- Loose half of the clamp that holds a brake lever unit on a motorcycle's handlebar.
- Datum: the bar's axis; z points away from the unit, x toward the upper screw; mm.
- Bar: 25.4 across.
- Unit: a flat face at z −1, with a saddle 21 wide along the bar.
- Two M6 × 25 socket screws at x ±17.5, heads 10 across. The unit's threads start at its face and are 13.5 deep.
- The rider's pull tilts the unit along the bar with 29 Nm; friction must also hold its angle.
- Fitted by the motorcycle's builder or a home mechanic, so the right way up must be plain.
- Rain and salt, −40 to 80 °C; bright metal look.
- 20,000 a year.

If both ears stood clear of the unit, the grip would depend on evening out two gaps. Here the upper ear reaches the unit's face and is tightened first. The lower ear stops 1.5 mm short, so its screw alone squeezes the bar. A raised arrow points to the upper ear.

The cap is 21 mm wide, like the saddle. The 29 Nm then becomes a couple of about 2.1 kN over 14 mm. A band 6 mm thick passes round the bar; its strength under the screws' pull is to be tested.

Each screw bears on a flat 12 mm spot face at z 14. That leaves 10 mm of screw in the unit's thread.

Pressure die casting in A380 forms seat, holes and spot faces without machining. The holes taper from 7.4 to 6.6 mm, for draft. The cap is polished and clear powder coated, with seat, foot and spot faces masked so that the coat doesn't creep under load.

The model, in FreeCAD:

```python
"""Clamp cap. The other half of the handlebar clamp, with the bar along y and the upper screw at +x"""

import math

import FreeCAD as App
import Part
from FreeCAD import Vector

BAR = 25.4
BAR_X = -39
CLAMP_FACE = BAR_X + 1
CLAMP_PITCH = 35
CLAMP_HEAD_X = -53
SPOT_FACE = 12
CAP_W, CAP_BAND, CAP_EAR, CAP_BOSS_R, CAP_GAP, CAP_HOLE = 21, 6, BAR_X - CLAMP_HEAD_X, 7, 0.5, 6.6
CAP_FOOT, CAP_FOOT_X = BAR_X - CLAMP_FACE, 13  # the upper ear reaches the body and is tightened first; the gap is at the lower screw

X, Y, Z = Vector(1, 0, 0), Vector(0, 1, 0), Vector(0, 0, 1)


def drafted_bar(length, width, height):
    """Bar along x, standing on the gap plane, with its long sides drafted by 2 degrees"""
    low = width / 2
    high = low - height * math.tan(math.radians(2))
    profile = Part.makePolygon([
        Vector(-length / 2, -low, CAP_GAP),
        Vector(-length / 2, low, CAP_GAP),
        Vector(-length / 2, high, CAP_GAP + height),
        Vector(-length / 2, -high, CAP_GAP + height),
        Vector(-length / 2, -low, CAP_GAP),
    ])
    return Part.Face(profile).extrude(X * length)


ear_h = CAP_EAR - CAP_GAP
ear_end = Part.makeCone(
    CAP_BOSS_R, CAP_BOSS_R - ear_h * math.tan(math.radians(2)), ear_h, Vector(0, 0, CAP_GAP), Z, 180
)
ear_end = ear_end.rotated(Vector(), Z, -90).translated(Vector(CLAMP_PITCH / 2, 0, 0))
ears = drafted_bar(CLAMP_PITCH, 2 * CAP_BOSS_R, ear_h).multiFuse([ear_end, ear_end.rotated(Vector(), Z, 180)])

p1 = Vector(CAP_FOOT_X, -CAP_BOSS_R, CAP_FOOT)
p2 = Vector(CLAMP_PITCH / 2, -CAP_BOSS_R, CAP_FOOT)
p3 = Vector(CLAMP_PITCH / 2 + CAP_BOSS_R, 0, CAP_FOOT)
p4 = Vector(CLAMP_PITCH / 2, CAP_BOSS_R, CAP_FOOT)
p5 = Vector(CAP_FOOT_X, CAP_BOSS_R, CAP_FOOT)
foot_wire = Part.Wire([
    Part.LineSegment(p1, p2).toShape(),
    Part.Arc(p2, p3, p4).toShape(),
    Part.LineSegment(p4, p5).toShape(),
    Part.LineSegment(p5, p1).toShape(),
])
foot = Part.Face(foot_wire).extrude(Z * (CAP_GAP - CAP_FOOT))

band = Part.makeCylinder(BAR / 2 + CAP_BAND, 2 * CAP_W, Vector(0, -CAP_W, 0), Y)
bar = Part.makeCylinder(BAR / 2, 2 * CAP_W, Vector(0, -CAP_W, 0), Y)
screw = Part.Face(Part.makePolygon([
    Vector(0, 0, CAP_FOOT),
    Vector(CAP_HOLE / 2 + 0.4, 0, CAP_FOOT),
    Vector(CAP_HOLE / 2, 0, CAP_EAR),
    Vector(SPOT_FACE / 2, 0, CAP_EAR),
    Vector(SPOT_FACE / 2 + 0.5, 0, CAP_EAR + CAP_BAND),
    Vector(0, 0, CAP_EAR + CAP_BAND),
    Vector(0, 0, CAP_FOOT),
])).revolve(Vector(), Z, 360)


def triangle(radius, z):
    """Corners of a triangle that points to +x"""
    angles = [math.radians(a) for a in (0, 120, 240)]
    return [Vector(radius * math.cos(a), radius * math.sin(a), z) for a in angles]


# an arrow points up
arrow_z = BAR / 2 + CAP_BAND - 1
low = triangle(3.5, arrow_z)
high = triangle(3.5 - 2 * 1.4 * math.tan(math.radians(10)), arrow_z + 1.4)
outlines = [low[::-1], high]
for i in range(3):
    j = (i + 1) % 3
    outlines.append([low[i], low[j], high[j], high[i]])
arrow = Part.makeSolid(Part.makeShell([Part.Face(Part.makePolygon(o + o[:1])) for o in outlines]))

cap = drafted_bar(BAR + 2 * CAP_BAND + 6, CAP_W, BAR).common(band)
# the two arched edges
cap = cap.makeFillet(1.5, [e for e in cap.Edges if e.CenterOfMass.z > CAP_GAP + 1])
cap = cap.fuse(ears).fuse(foot).removeSplitter()
cap = cap.cut(bar)
cap = cap.cut(screw.translated(Vector(CLAMP_PITCH / 2, 0, 0)))
cap = cap.cut(screw.translated(Vector(-CLAMP_PITCH / 2, 0, 0)))
cap = cap.fuse(arrow).removeSplitter()

result = cap
Part.show(result)
```
